On a drone's folding arm, this part keeps the raised outer half from dropping. It must catch by itself as the arm comes up and open by thumb.

From the joint's face (x outboard) and the arm's axis (z up):
- Pivot pin 2.96 mm at x 62, z 23.8, with 19.2 mm between head and clip. It passes a 12 mm wide lug that ends at x 75, z 27.2.
- Catch on the inner half: a 4 mm round bar at x −4, z 23.8, standing 5 mm out of both sides of a 12 mm lug. The lug's top is at z 28.5. The bar can be adjusted 0.4 mm each way along the arm.
- Spring, 5.4 mm outside, standing at x 70.5 on z 21.5; it pushes up with 16 N when 7 mm long.
- The arm's top surface is at z 20.
- Hold 770 N in a hard landing.
- Outdoors; 600 a year.

Both lugs are 12 mm wide, so a channel over them gives a hook on each side and an even pull. It is profiled from its side in 7075 flat bar, turned over and slotted 12.4 mm wide. That leaves 3.3 mm cheeks in a 19 mm width, which suits the pin.

The hook reaches 2.5 mm below the bar's centre. Its face is undercut 4°, so load draws it in, and its tip swings 0.25 mm clear of the bar. A 35° nose rides over the bar as the arm rises.

Over the hook the web is 4 mm thick. With the load 6.7 mm below its middle, 770 × 6.7 / 51 mm³ plus 10 MPa of pull makes about 110 MPa.

The tail ends 22 mm behind the pivot, so the thumb starts at 16 × 8.5 / 22 = 6 N. The web meets the pivot lug after 6°, when the hook has risen 7 mm; it needs 4.5. Anodising resists the rubbing.

The part in build123d (millimetres):

```python
"""Latch lever. A channel over both lugs: its hooks drop behind the catch pin, and their ramps ride over it as the arm is raised."""

import math
from build123d import *

def tan(degrees):
    return math.tan(math.radians(degrees))


BACK = (0, 1, 0)
LUG_W = 12
LATCH_Z = 23.8
CATCH_X = -4
CATCH_D = 4
PIVOT_X = 62
PIVOT_D = 3
LEVER_SLOT = LUG_W + 0.4
HOOK_SWING, HOOK_UNDERCUT, HOOK_TIP, HOOK_LAND, HOOK_RAMP = 0.25, 4, 2.5, 0.8, 35  # the tip swings so far clear of the catch, and a load draws the undercut in
LEVER_W, LEVER_NOSE, LEVER_TAIL, LEVER_WEB, LEVER_TOP, LEVER_FOOT = 19, -14, 84, 28.5, 32.5, 20.5


def seat(at, way):
    """A place whose z points along way."""
    return Plane(origin=at, z_dir=way).location


def outline(*points):
    """A flat figure through points (x, y); a third number rounds that corner."""
    with BuildSketch() as figure:
        Polygon(*[p[:2] for p in points], align=None)
        for x, y, radius in (p for p in points if len(p) == 3):
            fillet(figure.vertices().sort_by_distance((x, y, 0))[0], radius)
    return figure.sketch


def rod(at, way, d, length, mode=Mode.ADD):
    with Locations(seat(at, way)):
        Cylinder(d / 2, length, align=(Align.CENTER, Align.CENTER, Align.MIN), mode=mode)


def hole(at, way, d, depth, lead_in=0):
    rod(at, way, d, depth, Mode.SUBTRACT)
    if lead_in:
        with Locations(seat(at, way)):
            Cone(d / 2 + lead_in, d / 2, lead_in, align=(Align.CENTER, Align.CENTER, Align.MIN), mode=Mode.SUBTRACT)


def block(xs, ys, zs, mode=Mode.ADD):
    with Locations(tuple(sum(span) / 2 for span in (xs, ys, zs))):
        Box(*[abs(b - a) for a, b in (xs, ys, zs)], mode=mode)


def across(figure, width, mode=Mode.ADD):
    """Extrudes a figure drawn in x and z evenly about y = 0."""
    extrude(Plane.XZ * figure, amount=width / 2, both=True, mode=mode)


arch, throat = LATCH_Z + CATCH_D / 2, LEVER_WEB - 1
low = LATCH_Z - HOOK_TIP
tip = PIVOT_X - math.sqrt((PIVOT_X - CATCH_X + CATCH_D / 2 + HOOK_SWING) ** 2 - HOOK_TIP**2)
root = tip - (throat - low) * tan(HOOK_UNDERCUT)
ramp_top = low + (tip - HOOK_LAND - LEVER_NOSE) * tan(HOOK_RAMP)
with BuildPart() as lever:
    across(outline((LEVER_NOSE, LEVER_TOP, 1.5), (LEVER_NOSE, ramp_top), (tip - HOOK_LAND, low), (tip, low), (root, throat, 1.8),
                   (CATCH_X + 6, throat, 3), (CATCH_X + 10, LEVER_FOOT + 1, 2), (13, LEVER_FOOT + 1, 3), (20, arch, 6), (PIVOT_X - 11, arch, 6), (PIVOT_X - 5, LEVER_FOOT, 3),
                   (PIVOT_X + 3, LEVER_FOOT, 3), (LEVER_TAIL, LEVER_WEB - 1, 1), (LEVER_TAIL, LEVER_TOP - 2, 1), (24, LEVER_TOP, 60)), LEVER_W)
    block((LEVER_NOSE - 1, LEVER_TAIL + 1), (-LEVER_SLOT / 2, LEVER_SLOT / 2), (LEVER_FOOT - 1, LEVER_WEB), Mode.SUBTRACT)
    hole((PIVOT_X, -LEVER_W / 2, LATCH_Z), BACK, PIVOT_D, LEVER_W)

result = lever.part
```
